A floor lock has a link that swings 71 degrees about a horizontal pivot. Design the pin for that pivot. Positions are measured outward from the lock's middle plane, the same on both sides.

1. The pin passes through a loose sleeve with an 8.4 mm bore, 32.5 mm long.
2. On each side it carries one cheek of the link: 3 mm steel, 8.2 mm hole, inner face at 16.4 mm and outer face at 19.4 mm.
3. Each outer face is the floor of a round recess, 15.5 mm across and 1.5 mm deep.
4. The cheeks must stay free to turn after tightening, with up to 1 mm of play in all.
5. The cheeks push up with 320 N each. The sleeve takes this load between 6.5 and 12.5 mm from the middle.
6. Our stock M6 washer (1.6 mm) and lock nut (7 mm high) are to be used, tightened to 5 N m.
7. It is fitted from one side, and must come out for repair. Indoors, greased, 20,000 a year.

The nut must be tight while the cheeks stay loose, so the pin is a shouldered bolt. Its plain 8 mm shank is 39.6 mm long, against 38.8 mm over the cheeks. The washer is drawn onto the shoulder and 0.8 mm of play remains. Both eyes turn on plain shank, never on thread.

The M6 tip is 11 mm long. Washer and nut take 8.6 mm, so the thread comes right through the nylon. The head is a 13 mm hexagon, which fits in the 15.5 mm recess.

From the middle of a cheek to the middle of the sleeve's load is 8.4 mm, so bending is 320 x 8.4 / 50.3 = 53 MPa. Class 8.8 has ample reserve.

At this volume the bolt is cold headed from 23MnB4, with the tip extruded and the thread rolled, then quenched, tempered and zinc plated.

CAD program (CadQuery, mm):

```python
"""Upper bolt, head up. z = 0 is under the head; the link's middle plane lies at z = -19.8."""

import math

import cadquery as cq

END_PLAY = 0.4  # a side, between each cheek and the tube inside the link, and again between cheek and bolt
FLATS, HEAD_H = 13, 5.3
BOLT_D = 8
THREAD_D = 6
THREAD_L = 11
THREAD_PITCH = 1
TUBE_D = 32
SHEET = 3
DISH_H = 1.5
LINK_Y = TUBE_D / 2 + END_PLAY + DISH_H + SHEET  # faces of the cheeks around the recesses, whose floors lie DISH_H deeper
THREAD_BLANK = THREAD_D - 0.65 * THREAD_PITCH
UPPER_SHANK = 2 * (LINK_Y - DISH_H + END_PLAY)


def hexagon(flats, height):
    """A head or nut with its corners turned off."""
    prism = cq.Workplane("XY").polygon(6, flats / math.cos(math.pi / 6)).extrude(height)
    return (
        cq.Workplane("XY")
        .circle(flats * 0.58)
        .extrude(height)
        .edges("%CIRCLE")
        .chamfer(flats / 13)
        .intersect(prism)
    )


def shank_section(length):
    """Half section of a pivot bolt below its head. The thread runs out under the washer."""
    shank, neck, thread, tip = BOLT_D / 2, THREAD_BLANK / 2, THREAD_D / 2, -length - THREAD_L
    return [
        (shank, 0),
        (shank, -length),
        (neck, -length),
        (neck, -length - THREAD_PITCH),
        (thread, -length - THREAD_PITCH),
        (thread, tip),
        (0, tip),
    ]


length = UPPER_SHANK

shank = (
    cq.Workplane("XZ")
    .polyline([(0, 0), *shank_section(length)])
    .close()
    .revolve(360, (0, 0), (0, 1))
    .faces("<Z")
    .edges()
    .fillet(0.5)
)

result = hexagon(FLATS, HEAD_H).union(shank)
```
